This is the last turning piece of a welding robot's wrist, between the final gearbox and the tool. The gearbox's output face is the datum: a 44 mm spigot that stands 4 mm out of the fixed case, with six M5 threads on a 27 mm circle. The part's front lies 20 mm ahead of it. Tools mount there with a 45 mm spigot 3.3 mm long that seats on its end, 17 mm ahead of the datum, six M4 screws that reach 7 mm beyond that spigot on a 37 mm circle, and a 3 mm pin at 19.5 mm radius. Seen from the front, the pin stands 15° anticlockwise from one of the M5 threads. At the joint's zero, the dots on the seal's fixed cap and on the tool stand 112° anticlockwise from that same thread. A fixed lip seal for a 55 mm shaft runs round the part, from 2 to 10 mm behind its front. It carries 120 N, with moments near 10 N m, and the drive's peak torque is 33 N m. Spatter and dust reach the front. Yearly need: 400.

Both spigots and the seal share one axis, so this is a turned piece. C45 can be hardened for the seal and gives the small M4 threads a good hold, where aluminium would wear under the lip. As supplied, at about 200 HB, C45 would wear too: a lip that dust reaches wants about 55 HRC. So the track is induction-hardened to that, at least 0.5 mm deep once ground. The front recess is finish-turned after hardening, since the heat can move its 5 mm rim.

The outside is 55 mm, and its seal track is plunge-ground to Ra 0.2 to 0.8 µm, since turning leaves a fine spiral that carries dust under the lip. At the back a 44 mm recess, 3 mm deep, sits over the gearbox's spigot. At the front a 45 mm recess of the same depth takes the tool's, which seats on the floor and keeps the tool's shoulder 0.3 mm off the rim.

Six M5 screws clamp it to the gearbox. At 10 kN each and a friction of 0.1, they hold 6 × 10 × 0.1 × 13.5 = 81 N m, well over the 33 N m peak. Their heads are sunk to end 1 mm below the front recess's floor, so the tool seats freely.

The six M4 threads stand midway between those screws, 9 mm deep, which leaves nearly 3 mm of steel between hole and counterbore. A 12 mm hole goes through the middle, and a reamed 3 mm hole takes the tool's pin. A drilled dot on the rim shows the zero position, and blackening protects the steel.

The model, in CadQuery:

```python
"""Tool flange."""

import math
import cadquery as cq

CLEARANCE = {5: 5.5}
HEADS = {5: (8.5, 4)}  # ISO 4762: head, key


def polar(r, angle):
    return r * math.cos(math.radians(angle)), r * math.sin(math.radians(angle))


WAVE_OUT_D = 44
J6_SEAL = (55, 68, 8)  # its track is induction-hardened to about 55 HRC, then plunge-ground
FLANGE_W = 20
FLANGE_FLOOR = FLANGE_W - 3
EDGE = 0.5
FLANGE_PROFILE = [
    (J6_SEAL[0] / 2 - EDGE, -3),
    (J6_SEAL[0] / 2, -3 + EDGE),
    (J6_SEAL[0] / 2, FLANGE_W - EDGE),
    (J6_SEAL[0] / 2 - EDGE, FLANGE_W),
    (45 / 2 + EDGE, FLANGE_W),
    (45 / 2, FLANGE_W - EDGE),
    (45 / 2, FLANGE_FLOOR),
    (12 / 2, FLANGE_FLOOR),
    (12 / 2, 0),
    (WAVE_OUT_D / 2, 0),
    (WAVE_OUT_D / 2, -3 + EDGE),
    (WAVE_OUT_D / 2 + EDGE, -3),
]
FLANGE_BOLT_D, FLANGE_BOLT_GRIP, FLANGE_BOLT_PCD = 5, 11, 27
FLANGE_DOWEL_D, FLANGE_DOWEL_LENGTH = 3, 10  # a diamond pin in the floor of the register
J6_MARK_ANGLE, FLANGE_DOT = 112, (2, 1)  # the zero dot's angle, then its diameter and depth; it lines up with the dots on the seal's cap and on the tool
ADAPTER_BOLT_D, ADAPTER_BOLT_PCD = 4, 37
ADAPTER_THREAD_DEPTH = math.ceil(18 - 11 + 1.5 * 0.7)

floor = cq.Workplane("XY", origin=(0, 0, FLANGE_FLOOR))
front = cq.Workplane("XY", origin=(0, 0, FLANGE_W))

flange = (
    cq.Workplane("XZ")
    .polyline(FLANGE_PROFILE)
    .close()
    .revolve(360, (0, 0, 0), (0, 1, 0))
    .copyWorkplane(floor)
    .polarArray(FLANGE_BOLT_PCD / 2, 0, 360, 6)
    .cboreHole(CLEARANCE[FLANGE_BOLT_D], HEADS[FLANGE_BOLT_D][0] + 1, FLANGE_FLOOR - FLANGE_BOLT_GRIP)
    .copyWorkplane(floor)
    .polarArray(ADAPTER_BOLT_PCD / 2, 30, 360, 6)
    .hole(ADAPTER_BOLT_D, ADAPTER_THREAD_DEPTH)
    .copyWorkplane(floor)
    .pushPoints([polar(19.5, 15)])
    .hole(FLANGE_DOWEL_D, FLANGE_DOWEL_LENGTH / 2 + 0.5)
    .copyWorkplane(front)
    .pushPoints([polar(25, J6_MARK_ANGLE)])
    .hole(*FLANGE_DOT)
)

result = flange
```
